This part closes a servomotor's housing, holds the rear bearing and carries the encoder. Datum: the housing's rear face, on the axis, up towards the cap.

- Housing: 76 mm bore. Cap: 74 mm bore, its rim at 7. Both joints IP65.
- Outline: flush with the 79 mm square housing and its grooved corners.
- Bearing 6202 (35 x 11 mm) from -6 to 5, free to slide, under a 1.7 mm wave washer pushing 60 N.
- A 12 mm shaft end passes through.
- Encoder board: underside at 22, three M3 at radius 26.5, at 30, 150 and 270 degrees.
- M3 screws: cap's at (22.5, -36) and each quarter turn; two holding the shield alone at ±(22.5, 36).
- Earth: M3 from below, radius 26.5, 235 degrees, bare metal.
- Live pins at radius 33.6 end at -6.8; keep 2.5 mm away.
- About 100 °C. 30,000 a year.

Bearing seat, two spigots, board posts and earth boss in one piece, 30,000 times a year, call for a die-casting. A380 also spreads the heat. The casting is powder-coated, then turned from both sides and drilled.

A 3 mm web joins the rim to the bearing's boss, which is domed up to 9.7 to make room for bearing and wave washer. The seat is 35.02 mm, so the outer ring can slide as the motor warms. A 14 mm hole lets the shaft end through.

Spigots of 75.95 and 73.95 mm, each 4 mm long, centre housing and cap. Each has a groove for a 1.5 mm O-ring that leaves 1.2 mm, a squeeze of 20%. The lower spigot ends 2.8 mm above the live pins.

Three posts rise to 22 and are faced there, so the board's height comes from one cut. The earth seat is spot-faced through the coat at 0.5, on a boss deep enough for 7 mm of thread.

CAD program (FreeCAD, mm):

```python
"""Rear shield."""

import math
import FreeCAD as App
import Part
from FreeCAD import Vector

PITCH = {3: 0.5, 4: 0.7, 5: 0.8, 6: 1, 8: 1.25}  # ISO 261 coarse
CLEAR = {3: 3.4, 4: 4.3, 5: 5.5, 6: 6.6, 8: 9}  # ISO 273
DRILL_POINT = 140
LEAD = 0.5
PLAY = 0.05
TIGHT = 0.02
CAST_STOCK = 0.5
REAR_BEARING = (15, 35, 11)
WAVE_HIGH = 1.7
CORD_GROOVE = 2
CORD_DEPTH = 1.2
MOTOR_W = 80
HOUSING_H = 102
SHIELD_H = 7
LOBE, GROOVE_FLOOR, LOBE_R, GROOVE_R = 26.5, 39.8, 3, 2.5
BODY_DRAFT = 0.5
COVER_DRAFT = 1
COVER_SCREW = 3
COVER_SCREW_AT = (22.5, 36)
STATOR_D = 76
REAR_BEARING_Z = 96
SHIELD_SPIGOT_H, SHIELD_WEB, SHIELD_RIM, REAR_BOSS_D, SHIELD_HOLE = 4, 3, 4, 41.5, 14
CAP_BORE = 74
STUD_R, STUD_D, STUD_TOP, STUD_ANGLES, STUD_THREAD = 26.5, 6.5, 22, (30, 150, 270), 6
EARTH_ANGLE = 235
EARTH_BOSS_TOP = 11.5
EARTH_SEAT, EARTH_SEAT_D, EARTH_THREAD = 0.5, 8, 7  # spot-faced to bare metal


def slope(degrees):
    return math.tan(math.radians(degrees))


def polar(radius, degrees):
    return radius * math.cos(math.radians(degrees)), radius * math.sin(math.radians(degrees))


def quartered(x, y):
    return [(x, y), (-y, x), (-x, -y), (y, -x)]


def broken(points):
    """A contour of (diameter, z) points; a third number chamfers that corner."""
    out = []
    for k, (d, z, *size) in enumerate(points):
        if not size:
            out.append((d, z))
            continue
        for d2, z2, *_ in (points[k - 1], points[(k + 1) % len(points)]):
            part = size[0] / math.hypot((d2 - d) / 2, z2 - z)
            out.append((d + (d2 - d) * part, z + (z2 - z) * part))
    return out


def section(points):
    """Half the section of a round piece."""
    corners = [Vector(d / 2, 0, z) for d, z in broken(points)]
    return Part.Face(Part.makePolygon(corners + corners[:1]))


def revolve(half):
    return half.revolve(Vector(0, 0, 0), Vector(0, 0, 1), 360)


def band(inner, outer, z, width):
    return section([(inner, z), (outer, z), (outer, z + width), (inner, z + width)])


def tap_drill(size):
    return round(size - PITCH[size] + 0.01, 1)


def drill_depth(size, thread):
    return thread + 3 * PITCH[size]


def point_length(d):
    return d / 2 / slope(DRILL_POINT / 2)


def drilled(d, depth):
    """The room of a blind hole, down from its mouth."""
    return revolve(section([(0, 0), (d, 0), (d, -depth), (0, -depth - point_length(d))]))


def tapped(size, thread):
    """The room of a blind tapped hole, down from its mouth."""
    room = drilled(tap_drill(size), drill_depth(size, thread))
    return room.fuse(Part.makeCylinder(size / 2, thread, Vector(0, 0, -thread))).removeSplitter()


SHIELD_SCREWS = quartered(-COVER_SCREW_AT[0], -COVER_SCREW_AT[1])[::2]
CAP_SCREWS = quartered(COVER_SCREW_AT[0], -COVER_SCREW_AT[1])


def swell(z):
    """How far the motor's skin stands out from its mean size, at a height above the flange face."""
    return (HOUSING_H / 2 - min(z, HOUSING_H)) * slope(BODY_DRAFT) - max(z - HOUSING_H, 0) * slope(COVER_DRAFT)


def motor_outline(z, grow):
    """The square with a groove down each corner."""
    half, lobe = MOTOR_W / 2 + grow, LOBE + grow
    inner = (GROOVE_FLOOR + grow) * math.sqrt(2) - lobe
    corners = zip(*[quartered(*p) for p in ((half, lobe), (inner, lobe), (lobe, inner), (lobe, half))])
    points = [Vector(x, y, z) for corner in corners for x, y in corner]
    radii = [LOBE_R + grow, GROOVE_R - grow, GROOVE_R - grow, LOBE_R + grow] * 4
    arcs = []
    for k, (p, r) in enumerate(zip(points, radii)):
        u = (points[k - 1] - p).normalize()
        v = (points[(k + 1) % len(points)] - p).normalize()
        angle = u.getAngle(v) / 2
        reach = r / math.tan(angle)
        middle = p + (u + v).normalize() * (r / math.sin(angle) - r)
        arcs.append((p + u * reach, middle, p + v * reach))
    edges = []
    for k, (start, middle, end) in enumerate(arcs):
        edges.append(Part.Arc(start, middle, end).toShape())
        edges.append(Part.LineSegment(end, arcs[(k + 1) % len(arcs)][0]).toShape())
    return Part.Wire(edges)


SHIELD_BOSS_Z = REAR_BEARING_Z - HOUSING_H
SHIELD_SEAT = SHIELD_BOSS_Z + REAR_BEARING[2] + WAVE_HIGH
SHIELD_DOME = SHIELD_SEAT + SHIELD_WEB
SHIELD_LOWER = [(STATOR_D - PLAY - 2 * LEAD, -SHIELD_SPIGOT_H), (STATOR_D - PLAY, LEAD - SHIELD_SPIGOT_H), (STATOR_D - PLAY, 0)]
SHIELD_UPPER = [(CAP_BORE - PLAY, SHIELD_H), (CAP_BORE - PLAY, SHIELD_H + SHIELD_SPIGOT_H - LEAD), (CAP_BORE - PLAY - 2 * LEAD, SHIELD_H + SHIELD_SPIGOT_H)]
SHIELD_BORES = [(REAR_BEARING[1] + 2 * LEAD, SHIELD_BOSS_Z), (REAR_BEARING[1] + TIGHT, SHIELD_BOSS_Z + LEAD), (REAR_BEARING[1] + TIGHT, SHIELD_SEAT),  # G7: this bearing floats
                (SHIELD_HOLE, SHIELD_SEAT), (SHIELD_HOLE, SHIELD_DOME)]
SHIELD_GROOVES = [(STATOR_D, -0.75 - CORD_GROOVE), (CAP_BORE, SHIELD_H + 0.75)]  # the bore that each ring seals, its lower flank
STUDS = [polar(STUD_R, a) for a in STUD_ANGLES]
EARTH_AT = polar(STUD_R, EARTH_ANGLE)


def shield_casting():
    low, top, stock, rim = -CAST_STOCK, SHIELD_H + CAST_STOCK, 2 * CAST_STOCK, 2 * SHIELD_RIM
    foot, crown, web = -SHIELD_SPIGOT_H - CAST_STOCK, top + SHIELD_SPIGOT_H, 2 * SHIELD_WEB
    grow = swell(HOUSING_H) + CAST_STOCK * slope(COVER_DRAFT)
    casting = Part.makeLoft([motor_outline(low, grow), motor_outline(top, grow - (top - low) * slope(COVER_DRAFT))], True, True)
    casting = casting.fuse(revolve(section([(0, foot), (STATOR_D + stock, foot), (STATOR_D + stock + 0.4, low), (CAP_BORE + stock + 0.4, low), (CAP_BORE + stock + 0.4, top), (CAP_BORE + stock, crown), (0, crown)]))).removeSplitter()
    casting = casting.cut(revolve(section([(0, foot), (STATOR_D - rim, foot), (STATOR_D - rim - 1, SHIELD_WEB, 1), (0, SHIELD_WEB)])))
    casting = casting.cut(revolve(section([(0, crown), (CAP_BORE - rim + 1, crown), (CAP_BORE - rim, web, 1), (0, web)])))
    casting = casting.fuse(revolve(section([(0, SHIELD_BOSS_Z), (REAR_BOSS_D - 1, SHIELD_BOSS_Z), (REAR_BOSS_D, SHIELD_WEB), (REAR_BOSS_D, web), (REAR_BOSS_D - 1, SHIELD_DOME, 1), (0, SHIELD_DOME)]))).removeSplitter()
    casting = casting.cut(revolve(section([(0, SHIELD_BOSS_Z), (REAR_BEARING[1] - stock, SHIELD_BOSS_Z), (REAR_BEARING[1] - 2 * stock, SHIELD_SEAT - CAST_STOCK), (0, SHIELD_SEAT - CAST_STOCK)])))
    # posts for the encoder board
    posts = [Part.makeCone(STUD_D / 2 + 0.5, STUD_D / 2, STUD_TOP + CAST_STOCK - web, Vector(x, y, web)) for x, y in STUDS]
    # boss for the earth screw
    boss = [Part.makeCone(STUD_D / 2, STUD_D / 2 + 0.2, SHIELD_WEB, Vector(*EARTH_AT, 0)),
            Part.makeCone(STUD_D / 2 + 0.2, STUD_D / 2, EARTH_BOSS_TOP - web, Vector(*EARTH_AT, web))]
    return casting.multiFuse(posts + boss).removeSplitter()


far, crown = 2 * MOTOR_W, SHIELD_H + SHIELD_SPIGOT_H
shield = shield_casting()
shield = shield.common(revolve(section([
    (0, SHIELD_BOSS_Z), (STATOR_D - 3 * SHIELD_RIM, SHIELD_BOSS_Z), (STATOR_D - 3 * SHIELD_RIM, -SHIELD_SPIGOT_H), *SHIELD_LOWER, (far, 0), (far, SHIELD_H), *SHIELD_UPPER,
    (CAP_BORE - 3 * SHIELD_RIM, crown), (CAP_BORE - 3 * SHIELD_RIM, STUD_TOP), (0, STUD_TOP)])))
shield = shield.cut(revolve(section([(0, SHIELD_BOSS_Z), *SHIELD_BORES, (0, SHIELD_DOME)])))
for bore, z in SHIELD_GROOVES:
    shield = shield.cut(revolve(band(bore - 2 * CORD_DEPTH, far, z, CORD_GROOVE)))
for x, y in SHIELD_SCREWS + CAP_SCREWS:
    shield = shield.cut(Part.makeCylinder(CLEAR[COVER_SCREW] / 2, 3 * SHIELD_H, Vector(x, y, -SHIELD_H)))
for x, y in STUDS:
    shield = shield.cut(tapped(COVER_SCREW, STUD_THREAD).translated(Vector(x, y, STUD_TOP)))
shield = shield.cut(Part.makeCylinder(EARTH_SEAT_D / 2, SHIELD_WEB, Vector(*EARTH_AT, EARTH_SEAT - SHIELD_WEB)))
earth_hole = tapped(COVER_SCREW, EARTH_THREAD).rotated(Vector(0, 0, 0), Vector(1, 0, 0), 180)
shield = shield.cut(earth_hole.translated(Vector(*EARTH_AT, EARTH_SEAT)))

result = shield.removeSplitter()
Part.show(result)
```
